This piece carries a 0.75 kg drive, 101.85 mm wide, in a server's caddy, and 300,000 are needed a year. Measured from the front screen's rear face and the piece's underside, the drive rests 0.7 up on a 0.2 film; its side screws (6-32, floating 0.25) sit 7.05 up at 33.9 and 135.5, or 14 further forward. On the right a smaller drive's M3 screws sit 3.7 up at 73.4 and 150, or 14 further forward. A steel rail is welded outside each side; the right one has 2.8 studs at 26.5 (5.5 up) and 141.5 (6.5 up). Outside the left side run light rods, underside 11.4 up, but sloping down from there at 17 to 6.6 at 2 and forward of it, with 2 mm toes hanging to 10.0 at 52, 100 and 146 and a 3.6 mm pad hanging to 7.8 at 128; they are fitted 1.4 further forward and slid back. At the front left, a rail tab 8.9 to 17.4 up and a 2.2 screw, 23.4 left of centre and 5 up, need a face. At the front right the other rail's tab turns in behind the screen, and its bend takes the first 1.6. The screen's bottom flange, 0.5 up, runs 14.7 forward on top of this piece, as far as 43 right of centre. Air should reach the drive's underside, and weight matters.

The drive needs a floor and two sides, and steel rails must be welded to them, so I bend one piece from 0.5 galvanised steel. At this volume it comes off a progressive die.

The walls stand 101.9 apart, which leaves the widest drive 0.05. They are 11.2 high at most, just under the light rods. The left wall has notches 2.8 wide, each 1.4 forward of a toe's final place, so the toes pass through sideways and then slide behind the wall. The wall is also cut down to 6.4 at the front, where the rods drop, and to 7.5 round their pad. The 6-32 holes are 4.0, for the screws' float, and the M3 holes 3.4. One M3 hole falls so close to a 6-32 hole that the two run together as a slanted slot. Two 3.0 holes take the rail's studs.

At the front left the floor turns up into an apron 17.4 high, which takes the tab's weld and the screw. Fifteen rows of slots, 3 wide, and eight windows let air through and save weight. A lip at the rear reaches 5.5 beyond the floor to guard the drive's connector.

CAD program (CadQuery, mm):

```python
"""Tray."""

import math

import cadquery as cq

TRAY_T, LINER_T, BEND_R = 0.5, 0.2, 0.6
WALL_IN = 50.95  # SFF-8301: a drive is 101.85 wide at most
FLOOR_END = 155
TIP_R = 1
RAIL_START = 0.5
WALL_TOP, WALL_STEP_Z = 11.2, 10
LIP_X, LIP_END = (-41, -4), 160.5
SLOT_X, SLOT_PITCH, SLOT_W = -37.7, 6, 3
SLOT_REAR, SLOT_UNIT, SLOT_WEB = 153, 15, 3.3
THIRDS, HALVES, UNEVEN, SHORTS = [(0, 1), (1, 4), (4, 6)], [(0, 3), (3, 6)], [(0, 2), (2, 6)], [(0, 1), (3, 4), (5, 6)]
SLOT_ROWS = [THIRDS, HALVES, UNEVEN, HALVES, THIRDS, HALVES, SHORTS, SHORTS, THIRDS, HALVES, UNEVEN, HALVES, THIRDS, HALVES, UNEVEN]
FLOOR_HOLES, FLOOR_HOLE_D = [(1.3, 83.5), (1.3, 129)], 4.6
PANE_X, PANE_PITCH, PANE_W = 3.8, 30.3, 26.5
PANE_ROWS = [(8, 20.5, (-1, 0, 1)), (24.2, 41.7, (-1, 0, 1)), (45.4, 62.9, (-1, 1))]  # from, to, columns
APRON_X = (-48, -20.4)  # the floor is turned up behind the front screen
DRIVE_END = 164
INTERPOSER = 14
DRIVE_LOW = TRAY_T + LINER_T
DRIVE_Z = DRIVE_LOW + 6.35  # SFF-8301: 6-32 side holes, 28.5 and 130.1 from the connector end
DRIVE_HOLES = [(DRIVE_END - shift - y, DRIVE_Z) for shift in (0, INTERPOSER) for y in (28.5, 130.1)]
ADAPTER_Z = DRIVE_LOW + 3  # SFF-8201: a 2.5-inch drive's M3 side holes, 14 and 90.6 from the connector end
*ADAPTER_HOLES, OBLONG_END = [(DRIVE_END - shift - y, ADAPTER_Z) for y in (90.6, 14) for shift in (0, INTERPOSER)]
OBLONG = (OBLONG_END, DRIVE_HOLES[0])  # the fourth M3 hole runs into a 6-32 hole
HOLE_D = 4
ADAPTER_D = 3.4
SIDE_X = 53.9
RIGHT_FLANGE_END = 138.5
STUDS = [(26.5, 5.5), (141.5, 6.5)]
STUD_HOLE_D = 3
TAB_ROOT = 2.1
LEFT_TAB_Z = (14, 17.4)
LUGS = [(128, 8.8), (128, 17), (158.3, 5.6), (158.3, 17)]
LANCE_LAP = 1.2
COLLAR_Y = -15
FLANGE_Y = COLLAR_Y + 0.3
FLANGE_X = (-50.4, 43)
HINGE_SCREWS = [(48, 7.5), (48, 14.8)]  # through the right rail's tab; they miss this piece
SCREWS = [(-23.4, 5), *HINGE_SCREWS]
SCREW_D = 2.2
PIPE_RISE = 4.8
PIPE_CLIMB = (2, 17)
TIE_W = 2
LUG_PAD = (3.6, 2)
TOES = (52, 100, 146)
TOE_H = 1.4
PIPE_SLIDE = LANCE_LAP + 0.2
PLAY = 0.2


def between(u0, u1, v0, v1):
    return [(u0, v0), (u1, v0), (u1, v1), (u0, v1)]


def floor_openings():
    slots = cq.Workplane("XY")
    for i, row in enumerate(SLOT_ROWS):
        for start, end in row:
            slots = (
                slots.moveTo(SLOT_X + i * SLOT_PITCH, SLOT_REAR - SLOT_UNIT * (start + end) / 2)
                .slot2D(SLOT_UNIT * (end - start) - SLOT_WEB, SLOT_W, 90)
            )
    openings = slots.extrude(TRAY_T)
    openings = openings.union(cq.Workplane("XY").pushPoints(FLOOR_HOLES).circle(FLOOR_HOLE_D / 2).extrude(TRAY_T))
    for start, end, columns in PANE_ROWS:
        openings = openings.union(
            cq.Workplane("XY")
            .pushPoints([(PANE_X + i * PANE_PITCH, (start + end) / 2) for i in columns])
            .rect(PANE_W, end - start)
            .extrude(TRAY_T)
            .edges("|Z")
            .fillet(1)
        )
    return openings


def side_holes(points, diameter, depth):
    return cq.Workplane("YZ").pushPoints(points).circle(diameter / 2).extrude(depth)


outside, edge, bend = WALL_IN + TRAY_T, WALL_IN - BEND_R, BEND_R + TRAY_T
tray = (
    cq.Workplane("XZ", origin=(0, RAIL_START, 0))
    .moveTo(-outside, WALL_TOP)
    .lineTo(-outside, bend)
    .tangentArcPoint((-edge, 0), relative=False)
    .lineTo(edge, 0)
    .tangentArcPoint((outside, bend), relative=False)
    .lineTo(outside, WALL_TOP)
    .lineTo(WALL_IN, WALL_TOP)
    .lineTo(WALL_IN, bend)
    .tangentArcPoint((edge, TRAY_T), relative=False)
    .lineTo(-edge, TRAY_T)
    .tangentArcPoint((-WALL_IN, bend), relative=False)
    .lineTo(-WALL_IN, WALL_TOP)
    .close()
    .extrude(-(FLOOR_END - RAIL_START))
)
tray = tray.cut(
    cq.Workplane("YZ")
    .polyline([(RIGHT_FLANGE_END - 1, WALL_TOP), (RIGHT_FLANGE_END + 1, WALL_STEP_Z), (FLOOR_END, WALL_STEP_Z), (FLOOR_END, WALL_TOP)])
    .close()
    .extrude(SIDE_X)
)

# The left wall is cut away where the light pipes and their ties pass
tray = tray.cut(
    cq.Workplane("YZ")
    .polyline([(0, WALL_TOP - PIPE_RISE), (PIPE_CLIMB[0], WALL_TOP - PIPE_RISE), (PIPE_CLIMB[1] + 0.5, WALL_TOP), (0, WALL_TOP)])
    .close()
    .extrude(-SIDE_X)
)
tray = tray.cut(
    cq.Workplane("YZ")
    .moveTo(LUGS[0][0] - PIPE_SLIDE / 2, WALL_TOP)
    .rect(LUG_PAD[0] + PIPE_SLIDE + 0.8, 7.4)
    .extrude(-SIDE_X)
    .edges("|X")
    .fillet(0.6)
)
tray = tray.cut(
    cq.Workplane("YZ")
    .pushPoints([(y - PIPE_SLIDE, WALL_TOP) for y in TOES])
    .rect(TIE_W + 0.8, 2 * TOE_H + PLAY)
    .extrude(-SIDE_X)
    .edges("|X")
    .fillet(0.3)
)
tray = tray.edges("|X").edges(">Y").filter(lambda e: e.Center().z > WALL_STEP_Z - 1).fillet(TIP_R)

# Reliefs for the right rail's tab and for the apron, which takes the left rail's tab and a 2.2 screw
for x in ((edge - 0.5, SIDE_X), (APRON_X[0] - 1, APRON_X[1] + 1)):
    tray = tray.cut(
        cq.Workplane("XY").polyline(between(*x, -1, TAB_ROOT)).close().extrude(WALL_TOP).edges("|Z").fillet(0.3)
    )
apron = (
    cq.Workplane("YZ", origin=(APRON_X[0], 0, 0))
    .moveTo(TAB_ROOT, 0)
    .lineTo(bend, 0)
    .tangentArcPoint((0, bend), relative=False)
    .lineTo(0, LEFT_TAB_Z[1])
    .lineTo(TRAY_T, LEFT_TAB_Z[1])
    .lineTo(TRAY_T, bend)
    .tangentArcPoint((bend, TRAY_T), relative=False)
    .lineTo(TAB_ROOT, TRAY_T)
    .close()
    .extrude(APRON_X[1] - APRON_X[0])
    .edges("|Y")
    .edges(">Z")
    .fillet(TIP_R)
)
tray = tray.union(apron)
tray = tray.cut(cq.Workplane("XZ").pushPoints(SCREWS).circle(SCREW_D / 2 + PLAY).extrude(-TRAY_T))

# A tongue under the front screen's flange, and a lip that guards the drive's connector
tongue = (
    cq.Workplane("XY")
    .polyline(between(APRON_X[1] + 1, FLANGE_X[1], FLANGE_Y, RAIL_START))
    .close()
    .extrude(TRAY_T)
    .edges("|Z")
    .edges("<Y")
    .fillet(1.5)
)
lip = (
    cq.Workplane("XY")
    .polyline(between(*LIP_X, FLOOR_END, LIP_END))
    .close()
    .extrude(TRAY_T)
    .edges("|Z")
    .edges(">Y")
    .fillet(1.5)
)
tray = tray.union(tongue).union(lip).cut(floor_openings())

tray = tray.cut(side_holes(DRIVE_HOLES, HOLE_D, -SIDE_X))
tray = tray.cut(side_holes(DRIVE_HOLES, HOLE_D, SIDE_X))
tray = tray.cut(side_holes(ADAPTER_HOLES, ADAPTER_D, SIDE_X))
(y0, z0), (y1, z1) = OBLONG
tray = tray.cut(
    cq.Workplane("YZ")
    .moveTo((y0 + y1) / 2, (z0 + z1) / 2)
    .slot2D(math.hypot(y1 - y0, z1 - z0) + ADAPTER_D, ADAPTER_D, math.degrees(math.atan2(z1 - z0, y1 - y0)))
    .extrude(SIDE_X)
)
tray = tray.cut(side_holes(STUDS, STUD_HOLE_D, SIDE_X))

result = tray
```
